A dry 1,000 kVA transformer has three upright iron legs between two yokes. This is the middle one, with a coil round it.

- The coil gives 14.4 V a turn at 50 Hz. The iron must not saturate at 10% overvoltage.
- The yokes' middle lines are 1,240 mm apart. Each yoke has a 90° notch for the leg, with its root on that line, and the yokes will be built to the leg's cross-section.
- The coil stands on a round tube of 254 mm bore.
- Inside the tube, on two opposite sides, run flat steel ties, 60 mm wide, 226 mm apart.
- Low no-load loss matters: the transformer is energised all year.
- Warm, dry air with some condensation when it is switched off. 150 a year.

Flux needs iron area, and the tube allows only a circle. A square leg in a 240 mm circle gives 288 cm² gross and would run at 2.35 T, past saturation. So I stack five widths of strip: 230, 210, 180, 140 and 90 mm, to total thicknesses of 68, 116, 158, 194 and 222 mm. All corners lie within radius 120, and the net section is 392 cm². That gives 14.4 / (4.44 × 50 × 0.0392) = 1.66 T, and 1.82 T at 10% overvoltage.

The strip is 0.27 mm grain-oriented steel, which has low loss only along its grain. Each end is therefore sheared to a 90° point that fits the yoke's notch, so the flux turns the corner across 45° joints. Point to point it measures 1,240 mm. The 222 mm stack leaves 2 mm to each tie, and epoxy seals the cut edges against rust.

The part in build123d (millimetres):

```python
"""Middle core leg."""

from functools import cache
from build123d import *

PACKETS = [(230, 68), (210, 116), (180, 158), (140, 194), (90, 222)]  # strip width, stack: 392 cm2 net, 1.66 T at 14.4 V a turn
LEG_L = 1240


def outline(points, plane=Plane.XY):
    """A closed outline on a plane."""
    area = sum(a[0] * b[1] - a[1] * b[0] for a, b in zip(points, [*points[1:], points[0]]))
    with BuildSketch(plane) as section:
        Polygon(*(points if area > 0 else points[::-1]), align=None)
    return section.sketch


def core_stack(strip):
    """Packets of mitred strip about one middle line; strip gives the outline for a half width."""
    with BuildPart() as part:
        for width, stack in PACKETS:
            extrude(outline(strip(width / 2), Plane.YZ), amount=stack / 2, both=True)
    return part.part


@cache
def make_middle_core_leg():
    return core_stack(lambda w: [(0, -LEG_L / 2), (w, w - LEG_L / 2), (w, LEG_L / 2 - w), (0, LEG_L / 2), (-w, LEG_L / 2 - w), (-w, w - LEG_L / 2)])


result = make_middle_core_leg()
```
